One side of a drone's tilting camera hangs from this arm, which joins the tilt motor to the bridge above. With the tilt axis as datum, the bridge's flat end runs from 28.5 to 36.5 mm up and has two M2 threads, 3.8 mm deep, at 32.5 mm up and ±4.5 mm across; between the bridge's ears there is room 24 mm wide. The motor's face is a 30 mm disc in the same plane, with two M2 threads 4 mm deep at ±7 mm across, level with the axis. Motor and camera weigh about 0.13 kg, and a hard landing at 10 g may push 13 N sideways at the axis. Heads must lie flush. Salt spray; 2,000 a year.

Both faces lie in one plane, so a flat plate joins them. Laser-cut 5052-H32 needs no tooling, and anodising guards it from salt.

The thickness is 3 mm. M2 countersinks are 1.2 mm deep, so 1.8 mm remains under each head, where 1.5 mm sheet would leave almost nothing. M2 × 6 screws then reach 3 mm into the threads at both ends.

The lower end is round, with a 12 mm radius, which leaves 5 mm from screw centre to edge. Above, the arm narrows to 16 mm and passes between the bridge's ears with 4 mm to spare each side. It ends level with the bridge's top.

The weakest section is across the upper screws. With the full countersinks taken out, 13 N × 32.5 mm / 10.4 mm³ = 41 MPa, well under the sheet's yield of about 190.

CAD program (CadQuery, mm):

```python
"""Motor arm."""

import cadquery as cq

THICK = 3
BRIDGE_Z = 28.5
BRIDGE_SIZE = (61, 22, 8)
BRIDGE_SCREW_Z = 32.5
ARM_SCREW_Y = 4.5
MOTOR_ARM_R = 12
ARM_TOP_HALF = 8
TILT_SCREW_Y = 7
SIDES = (1, -1)


def countersunk(body, points, d):
    """The holes for ISO 10642 screws of size d, down from the top face at 'points'."""
    head, bore = 1.13 * d, 0.55 * d
    return (
        body.faces(">Z")
        .workplane(origin=(0, 0, 0))
        .pushPoints(points)
        .cskHole(2 * bore, 2 * head, 90)
    )


BRIDGE_TOP = BRIDGE_Z + BRIDGE_SIZE[2]


def gimbal_arm(r):
    """Hangs from the bridge, and ends round about the tilt axis."""
    return (
        cq.Workplane("XY")
        .moveTo(-r, 0)
        .threePointArc((0, -r), (r, 0))
        .lineTo(r, 3)
        .lineTo(ARM_TOP_HALF, 16)
        .lineTo(ARM_TOP_HALF, BRIDGE_TOP)
        .lineTo(-ARM_TOP_HALF, BRIDGE_TOP)
        .lineTo(-ARM_TOP_HALF, 16)
        .lineTo(-r, 3)
        .close()
        .extrude(THICK)
        .edges("|Z")
        .filter(lambda e: e.Center().y > 1)
        .fillet(2)
    )


screws = [(s * ARM_SCREW_Y, BRIDGE_SCREW_Z) for s in SIDES]
screws += [(s * TILT_SCREW_Y, 0) for s in SIDES]

result = countersunk(gimbal_arm(MOTOR_ARM_R), screws, 2)
```
